First gear of a toy's drive, on the motor's shaft. It must turn the next wheel at a third of the motor's speed.

Requirements, with distances from the motor's front face:
- Shaft: 1 mm, knurled, 5 mm long.
- Mating wheel: 24 teeth, module 0.3, 20°, no profile shift, plastic; its teeth lie 3.7 to 5.3 mm out, on an axis 4.88 mm from the shaft.
- Assembly: the motor is fitted with this part already on it, through a 3.6 mm hole in the frame.
- Far end: the gearbox floor is 8 mm out.
- Torque: 1.07 N mm at the current limit. Speed: up to 31,500 rpm under load.
- Greased, indoor use; 300,000 a year.

A third of the speed against 24 teeth means 8 teeth. At this count a standard tooth is badly undercut, so the profile is shifted by 0.35 module. That also raises the root circle to 1.86 mm and leaves 0.45 mm of wall round the shaft. The tips reach 3.12 mm, which passes the 3.6 mm hole.

The tooth load is 1.07 / 1.2 = 0.9 N, light enough for moulded nylon, which costs very little at this volume.

The gear is 3.6 mm long and covers the wheel's whole face. Its seat is blind: 0.95 mm across and 3 mm deep, 0.05 mm tight on the knurled shaft. The 0.6 mm floor is the stop for pressing, so the depth needs no gauge. Teeth and seat lie in one half of the mould, which keeps them concentric, and the gate sits in the middle of the floor.

CAD program (CadQuery, mm):

```python
"""Pinion. z = 0 is its open end, 2 mm out from the motor's front face; z points away from the motor."""

import math
import cadquery as cq

PRESS = 0.05
LEAD_IN = 0.2
MODULE, PRESSURE_ANGLE, BACKLASH = 0.3, 20, 0.06
PINION_TEETH, WHEEL_TEETH, SMALL_TEETH, OUTPUT_TEETH = 8, 24, 12, 36
SHIFT = {PINION_TEETH: 0.35, WHEEL_TEETH: 0, SMALL_TEETH: 0.3, OUTPUT_TEETH: -0.3}
ADDENDUM = {PINION_TEETH: 0.85, WHEEL_TEETH: 1, SMALL_TEETH: 0.95, OUTPUT_TEETH: 1}
PINION_LONG = 3.6
GEAR_FLOOR = 0.6
MOTOR_SHAFT_D = 1


def sin(angle):
    return math.sin(math.radians(angle))


def cos(angle):
    return math.cos(math.radians(angle))


def polar(r, angle):
    return (r * cos(angle), r * sin(angle))


def tip_r(teeth):
    return MODULE * (teeth / 2 + SHIFT[teeth] + ADDENDUM[teeth])


def gear_outline(teeth):
    """Involute teeth, the first on +x."""
    pitch_r = MODULE * teeth / 2
    base_r, root_r = pitch_r * cos(PRESSURE_ANGLE), pitch_r - MODULE * (1.25 - SHIFT[teeth])
    involute = lambda r: math.tan(a := math.acos(min(base_r / r, 1))) - a
    thick = MODULE * (math.pi / 2 + 2 * SHIFT[teeth] * sin(PRESSURE_ANGLE) / cos(PRESSURE_ANGLE)) - BACKLASH / 2
    half = lambda r: math.degrees(thick / (2 * pitch_r) + involute(pitch_r) - involute(r))
    flank = [root_r, (max(root_r, base_r) + tip_r(teeth)) / 2 - MODULE / 3, tip_r(teeth)]
    outline = cq.Workplane("XY").moveTo(*polar(root_r, -half(root_r)))
    for k in range(teeth):
        at = 360 * k / teeth
        rising, falling = ([polar(r, at + side * half(r)) for r in flank] for side in (-1, 1))
        outline = (
            outline.threePointArc(rising[1], rising[2])
            .lineTo(*falling[2])
            .threePointArc(falling[1], falling[0])
            .lineTo(*polar(root_r, at + 360 / teeth - half(root_r)))
        )
    return outline.close()


def blind_seat(d, deep):
    """A press seat from z = 0 upward, chamfered at its mouth."""
    return (
        cq.Workplane("XZ")
        .polyline([(0, 0), (d / 2 + LEAD_IN / 2, 0), (d / 2, LEAD_IN), (d / 2, deep), (0, deep)])
        .close()
        .revolve(360, (0, 0), (0, 1))
    )


pinion = (
    gear_outline(PINION_TEETH)
    .extrude(PINION_LONG)
    .cut(blind_seat(MOTOR_SHAFT_D - PRESS, PINION_LONG - GEAR_FLOOR))
)

result = pinion
```
